Please take the upper back wall of a chiller cabinet. x runs back from the front edge, y left from centre, z up from the floor. Its outer face is x 724; the lower panel ends at z 518.

Shelf: top z 530; 4 mm rivets each side at x 673/705, z 500. Side covers: inner faces y ±240.8, M5 at x 710, z 536/889. Top: underside z 978.8, M5 at x 713, y ±16.

In the face, as (y, z):
- Water ports M27: (−195, 923), (−125, 893)
- Relief valve, 24 mm neck, 44 washer: (−187, 557); the panel drops 32 over it
- Mains inlet 36 × 28: (170, 680)
- Breaker 30 × 44: (170, 750)
- Electrical box M4: (61, 570/772)
- Earth M5: (98, 590)
- Removable screen M4: −159/35, 582/806

The electrics at the left need air; no hole may pass a 12 mm finger. 1,500 a year.

The back wall is also the upper pair of rear corner posts, so it's one piece of 1.5 mm steel with folded sides, cut, folded and powder-coated. Masks keep the powder off the earth point's inner face, the rivets' countersinks, and the tapped collars with the seat round each: earth passes there to this panel and the covers, and the threads must stay clean.

The side returns are 28 deep for most of their height and widen to 72 at the foot. There they run down to z 490 and take the rivets at z 500; below z 519 the rear 11 is cut away to clear the lower panel, which leaves 61. The face itself stops at z 519, 1 above the lower panel. A flange 22 deep at the top carries the two top screws.

Cover and screen screws go into drawn, tapped collars, because 1.5 mm alone holds too little thread.

The relief valve decides one shape: since the panel drops over its neck, that hole is a slot of 24.5, open below, where washer and shelf leave under 9 free. The ports get plain holes of 27.5.

Behind the screen I leave a window of 180 × 240. For the electrics there are 48 square vents of 8 mm near the top, too small for the finger.

CAD program (build123d, mm):

```python
"""Upper rear panel."""

import math
from build123d import *

UP, DOWN, FORE, AFT, LEFT, RIGHT = (0, 0, 1), (0, 0, -1), (-1, 0, 0), (1, 0, 0), (0, 1, 0), (0, -1, 0)
CUT = Mode.SUBTRACT
LENGTH = 724
HALF = 242
TOP = 980
COVER_T = 1.2
PANEL_T = 1.5
POST = HALF - COVER_T
REAR_IN = LENGTH - PANEL_T
DECK_RIM = 490
WAIST = 519
COLLAR_H = 1.3
RIVET_HOLE = 4.1
RIVET_HEAD = 7.5
REAR_SCREWS = [(710, z) for z in (181, 410, 536, 889)]
TOP_SCREW = (713, 16)
UPPER_RIVETS = [(x, 500) for x in (673, 705)]
REAR_POST = (678, 652)
REAR_GUSSET = [(REAR_POST[1], WAIST - 1), (696, 555)]
REAR_PLAN = [(REAR_POST[1], -POST), (LENGTH, -POST), (LENGTH, POST), (REAR_POST[1], POST)]
VENT_HOLE = 8
SQUARE_PITCH = (10, 10)
SCREEN_AT = (-62, 694)
SCREEN_WINDOW = (180, 240)
SCREEN_FIXINGS = [(y, z) for y in (-97, 97) for z in (-112, 112)]
SCREEN_SCREWS = [(SCREEN_AT[0] + y, SCREEN_AT[1] + z) for y, z in SCREEN_FIXINGS]
TOP_VENT, TOP_VENT_HOLES = (125, 948), (12, 4)
BULKHEAD = (27, 1.5)
RISER_Y = -187
BRANCH_Z = 557
OUTLET_PORT = (-195, 923)
INLET_PORT = (-125, 893)
RELIEF_NECK = (24, 1.5)
BOX_SCREWS = [(61, 570), (61, 772)]
PANEL_EARTH = (98, 590)
BREAKER_AT = (170, 750)
BREAKER_OPENING = (30, 44)
INLET_AT = (170, 680)
INLET_OPENING = (36, 28)


def side(y):
    """Sketches in (x, z); extrudes toward -y."""
    return Plane((0, y, 0), AFT, RIGHT)


def across(x):
    """Sketches in (y, z); extrudes toward +x."""
    return Plane((x, 0, 0), LEFT, AFT)


def level(z):
    return Plane.XY.offset(z)


def put(at, way=UP, x=None):
    """The place of a piece whose z axis points that way."""
    return Location(Plane(at, x or (LEFT if abs(Vector(way).X) > 0.9 else AFT), way))


def block(xs, ys, zs, mode=Mode.ADD):
    with Locations((min(xs), min(ys), min(zs))):
        Box(*(abs(b - a) for a, b in (xs, ys, zs)), align=Align.MIN, mode=mode)


def rounds(plane, spots, d, depth, mode=Mode.ADD, taper=0):
    """Bosses, or with CUT holes, at the spots of a plane."""
    with BuildSketch(plane) as circles:
        with Locations(*spots):
            Circle(d / 2)
    extrude(circles.sketch, abs(depth), dir=plane.z_dir * math.copysign(1, depth), taper=taper, mode=mode)


def pad(plane, at, size, r, depth, mode=Mode.ADD):
    """A pad, or with CUT a window, with round corners."""
    with BuildSketch(plane) as shape:
        with Locations(at):
            RectangleRounded(*size, r)
    extrude(shape.sketch, depth, mode=mode)


def prism(plane, points, depth, mode=Mode.ADD):
    with BuildSketch(plane) as shape:
        Polygon(*points, align=None)
    extrude(shape.sketch, depth, dir=plane.z_dir, mode=mode)


def turned(points, mode=Mode.ADD, axis=Axis.Z):
    """Revolves an outline of (radius, length) about z or x."""
    with BuildSketch(Plane.XZ) as shape:
        Polygon(*(points if axis == Axis.Z else [p[::-1] for p in points]), align=None)
    revolve(shape.sketch, axis, mode=mode)


def folded(plane, points, t, depth, r=None):
    """Sheet of thickness t that lies left of a line of points, with bends of inside radius r."""
    line = [Vector(p) for p in points]
    ways = [(b - a).normalized() for a, b in zip(line, line[1:])]
    lefts = [Vector(-w.Y, w.X) for w in ways]
    back = [p + (a + b) * (t / (1 + a.dot(b))) for p, a, b in zip(line, [lefts[0], *lefts], [*lefts, lefts[-1]])]
    with BuildSketch(plane) as section:
        Polygon(*line, *back[::-1], align=None)
        for k in range(1, len(line) - 1):
            inner, outer = (back[k], line[k]) if ways[k - 1].cross(ways[k]).Z > 0 else (line[k], back[k])
            fillet(section.vertices().sort_by_distance(inner)[0], r or t)
            fillet(section.vertices().sort_by_distance(outer)[0], (r or t) + t)
    extrude(section.sketch, depth, dir=plane.z_dir)


def collars(plane, spots, d, t):
    """Drawn and tapped collars; the plane is the sheet's outer face and points into it."""
    rounds(plane, spots, d + t, t + COLLAR_H)
    rounds(plane, spots, d, t + COLLAR_H, CUT)


def post_holes(rivets, screws):
    """Countersunk rivet holes and M5 collars in both side returns."""
    with BuildPart(mode=Mode.PRIVATE) as countersink:
        turned([(0, 0), (RIVET_HEAD / 2, 0), (RIVET_HOLE / 2, -1), (RIVET_HOLE / 2, -PANEL_T), (0, -PANEL_T)])
    with Locations(*[put((x, s * POST, z), (0, s, 0)) for x, z in rivets for s in (-1, 1)]):
        add(countersink.part, mode=CUT)
    collars(side(POST), screws, 5, PANEL_T)
    collars(Plane((0, -POST, 0), AFT, LEFT), [(x, -z) for x, z in screws], 5, PANEL_T)


roof, flat, face = TOP - COVER_T, POST - 5, across(REAR_IN)
with BuildPart() as panel:
    folded(level(DECK_RIM), REAR_PLAN, PANEL_T, roof - 4 - DECK_RIM)
    prism(side(HALF), [*REAR_GUSSET, *[(x, TOP) for x, _ in REAR_GUSSET[::-1]]], 2 * HALF, CUT)
    block((LENGTH - 11, LENGTH), (-HALF, HALF), (DECK_RIM, WAIST), CUT)
    folded(side(flat), [(LENGTH, roof - 10), (LENGTH, roof), (LENGTH - 22, roof)], PANEL_T, 2 * flat)
    post_holes(UPPER_RIVETS, REAR_SCREWS[2:])
    collars(Plane((0, 0, roof), AFT, DOWN), [(TOP_SCREW[0], s * TOP_SCREW[1]) for s in (-1, 1)], 5, PANEL_T)
    pad(face, SCREEN_AT, SCREEN_WINDOW, 2, PANEL_T, CUT)
    collars(Plane((LENGTH, 0, 0), LEFT, FORE), [(y, -z) for y, z in SCREEN_SCREWS], 4, PANEL_T)
    with BuildSketch(face), Locations(TOP_VENT), GridLocations(*SQUARE_PITCH, *TOP_VENT_HOLES):
        Rectangle(VENT_HOLE, VENT_HOLE)
    extrude(amount=PANEL_T, mode=CUT)
    rounds(face, [OUTLET_PORT, INLET_PORT], BULKHEAD[0] + 0.5, PANEL_T, CUT)
    with BuildSketch(face), Locations((RISER_Y, WAIST)):  # the notch drops over the relief valve's neck
        SlotCenterToCenter(2 * (BRANCH_Z - WAIST), RELIEF_NECK[0] + 0.5, rotation=90)
    extrude(amount=PANEL_T, mode=CUT)
    rounds(face, BOX_SCREWS, 4.5, PANEL_T, CUT)
    rounds(face, [PANEL_EARTH], 5, PANEL_T, CUT)
    pad(face, BREAKER_AT, BREAKER_OPENING, 1, PANEL_T, CUT)
    pad(face, INLET_AT, INLET_OPENING, 1, PANEL_T, CUT)

result = panel.part
```
